Opposite its motor, a tilting camera ball runs on a 6800 bearing (10 × 19 × 5 mm), and this stub carries the bearing's inner ring. Measured along the axis from the stub's outer end, a supporting arm offers a bored seat 20.05 mm across and 3 mm deep. A running gap of 0.8 mm follows, then the 5 mm of the bearing. The bearing must slide along the stub, as the motor alone places the ball. Two M2 screws come through the arm from outside, 15 mm apart across the axis. Camera leads pass through the middle in a nylon sleeve 6.8 mm in outside diameter. A hard landing puts 9 N on the bearing. It works outdoors in dry weather, and the yearly number is 120.

The bearing has to slide without rattling, so its seat is turned to 9.975 mm, 0.025 mm under the bore. Stainless steel 303 turns cleanly to that size, takes M2 threads and resists rust outdoors.

The flange is 20 mm across and 3 mm thick and fills the arm's seat, which centres it. The two M2 threads go through it. The whole stub is 8.8 mm long: flange, gap and the bearing's full width.

A 7 mm bore takes the sleeve and leaves a wall of 1.5 mm. With 9 N acting 3.3 mm from the flange, the stress is 30 N mm over 74 mm³, or 0.4 MPa, so the leads and not the load decide the bore. Both ends of the bore have 0.4 mm lead-ins for the sleeve, and the seat's end has one for the bearing. The shaft is turned in two chuckings, then drilled and tapped in a jig.

CAD program (CadQuery, mm):

```python
"""Idler shaft. Hollow stub on which the 6800 bearing floats; the tilt motor alone places the ball along its axis"""

import cadquery as cq

LEAD_IN = 0.4
GAP = 0.8
BEARING_BORE = 10
BEARING_W = 5
IDLER_FLANGE_D, IDLER_FLANGE_T, IDLER_BORE, IDLER_PITCH, IDLER_FIT = 20, 3, 7, 15, 0.025
SIDES = (1, -1)

IDLER_L = IDLER_FLANGE_T + GAP + BEARING_W
IDLER_HOLES = [(0, side * IDLER_PITCH / 2) for side in SIDES]

seat_r = (BEARING_BORE - IDLER_FIT) / 2
bore_r = IDLER_BORE / 2

shaft = (
    cq.Workplane("XZ")
    .polyline([
        (bore_r + LEAD_IN, 0),
        (IDLER_FLANGE_D / 2, 0),
        (IDLER_FLANGE_D / 2, IDLER_FLANGE_T),
        (seat_r, IDLER_FLANGE_T),
        (seat_r, IDLER_L - LEAD_IN),
        (seat_r - LEAD_IN, IDLER_L),
        (bore_r + LEAD_IN, IDLER_L),
        (bore_r, IDLER_L - LEAD_IN),
        (bore_r, LEAD_IN),
    ])
    .close()
    .revolve(360, (0, 0, 0), (0, 1, 0))
)
holes = cq.Workplane("XY").pushPoints(IDLER_HOLES).circle(2 / 2).extrude(IDLER_FLANGE_T)  # M2

result = shaft.cut(holes)
```
